A cast terminal box is closed by a cast lid, and the joint must keep out dust and water jets to IP65. The lid comes off whenever cables are connected, so the seal has to recover.

Measured from the middle of the rim:
- Box rim: 212 x 194 mm outside, corner radius 12 mm, 5.9 mm wide, as cast.
- Four M5 screws at (±97.5, ±88.5), in bosses 14 mm across.
- The lid stands metal to metal on the four corners. Each contact starts 3.8 mm inward of the screw's axis and runs to the outer edge.
- Elsewhere the closed gap is 2 mm.
- The screw holes are not sealed, so water may reach them from above.
- 2,000 a year.

As-cast faces are uneven and only four screws press on them, so the gasket must be soft: closed-cell EPDM foam, which doesn't soak up water. A sheet of 3 mm is pressed to 2 mm, a third of its height. The lid's metal contacts set that, so nobody can crush the gasket.

It follows the rim at its full width of 5.9 mm along the sides. At the corners water can come down past the screws, so the gasket must pass inside them. There it runs round the inner side of each contact with 0.2 mm of play, as a strip 3.3 mm wide, of which 3 mm lie on the boss. At both ends of this strip, where it runs into the sides, the contact's edge is already straight while the strip's inner edge still curves toward it. That leaves 2.8 mm, of which 2.5 mm lie on the casting. These eight necks are the gasket's narrowest places and the ones to watch in the water test.

The shape is flat and has one thickness, so a steel-rule die cuts it in one stroke, as a closed ring without joints.

The model, in CadQuery:

```python
"""Lid gasket."""

import math
import cadquery as cq

BOX_W, BOX_L, BOX_H, BOX_ROUND, BOX_DRAFT = 212, 194, 84, 12, 2.5
BOX_FLOOR, BOX_BEVEL, BOX_WALL, CORE_DRAFT = 12, 4, 4.5, 1.3
LID_SCREWS = (195, 177)
LID_GASKET_T = 3
LID_GASKET_LAND = 3.3
LID_STOP_R = 3.8
LID_STOP_PLAY = 0.2


def corners(width, length):
    return [(-width / 2, -length / 2), (width / 2, -length / 2), (width / 2, length / 2), (-width / 2, length / 2)]


def lean(height, angle):
    return height * math.tan(math.radians(angle))


BOX_NARROW = lean(BOX_H - BOX_FLOOR - BOX_BEVEL, BOX_DRAFT)  # each wall leans in by this, down to the bevel
RIM_W = BOX_NARROW + BOX_WALL - lean(BOX_H - BOX_FLOOR - BOX_WALL, CORE_DRAFT)


def lid_stops(radius, height):
    """The four corners, from radius inside each screw outward, where the lid stands on the box; the gasket passes inside them."""
    return (
        cq.Workplane("XY")
        .pushPoints(corners(*(span + 2 * (BOX_ROUND - radius) for span in LID_SCREWS)))
        .rect(2 * BOX_ROUND, 2 * BOX_ROUND)
        .extrude(height)
        .edges("|Z")
        .fillet(radius)
    )


stops = lid_stops(LID_STOP_R + LID_STOP_PLAY, LID_GASKET_T)
lands = (
    cq.Workplane("XY")
    .pushPoints(corners(*LID_SCREWS))
    .circle(LID_STOP_R + LID_STOP_PLAY + LID_GASKET_LAND)
    .extrude(LID_GASKET_T)
)
gasket = (
    cq.Workplane("XY")
    .rect(BOX_W, BOX_L)
    .rect(BOX_W - 2 * RIM_W, BOX_L - 2 * RIM_W)
    .extrude(LID_GASKET_T)
    .union(lands)
    .cut(stops)
)

result = gasket
```
